Where the line's screw eye enters a painted plastic lure, its ring is driven down hard against the nose. Please design the small bright piece that goes between them and keeps the turning ring off the paint.

From the nose's end face, working aft: the plastic spigot is 4.0 mm in diameter and 1.3 mm long, its front edge rounded to 0.8 mm, under 0.06 mm of paint. Behind it is a shoulder 4.8 mm in diameter. The eye's shank is 1.6 mm wire on the same axis, and its ring is 5.8 mm across outside. The piece gets wet in fresh water and is put away wet. 50,000 a year.

A shallow cup over the spigot does this, drawn from 0.4 mm brass, which takes a shallow draw easily, and barrel plated with nickel for the bright finish.

The painted spigot measures 4.12 mm, so a 4.2 mm bore slips on with 0.08 mm to spare. The inside corner has the spigot's own 0.8 mm radius, which is also two thicknesses and suits the draw. The floor can therefore lie flat on the nose. The wall reaches 1.2 mm back, 0.1 mm short of the shoulder, so the floor seats first and the wall never props it up.

A 1.8 mm hole in the floor clears the eye's wire by 0.1 mm all round. Outside, the cup is 5.0 mm across, close to the 4.8 mm shoulder, and its front edge is rounded to 1.2 mm.

The part in FreeCAD (millimetres):

```python
"""Nose cup. The floor's inside lies on XY, the mouth toward -Z."""

import FreeCAD as App
import Part
from FreeCAD import Vector

CUP_BORE, CUP_DEPTH, CUP_R = 4.2, 1.2, 0.8
CUP_T, CUP_HOLE = 0.4, 1.8


def cup_form(lift, depth=CUP_DEPTH):
    """The cup's inside (lift 0) or outside (lift CUP_T), as a solid."""
    body = Part.makeCylinder(CUP_BORE / 2 + lift, depth + lift, Vector(0, 0, -depth))
    rim = [e for e in body.Edges if e.BoundBox.ZMin > lift - 0.01]
    return body.makeFillet(CUP_R + lift, rim)


hole = Part.makeCylinder(CUP_HOLE / 2, 3 * CUP_T, Vector(0, 0, -CUP_T))
cup = cup_form(CUP_T).cut(cup_form(0)).cut(hole)

result = cup
Part.show(result)
```
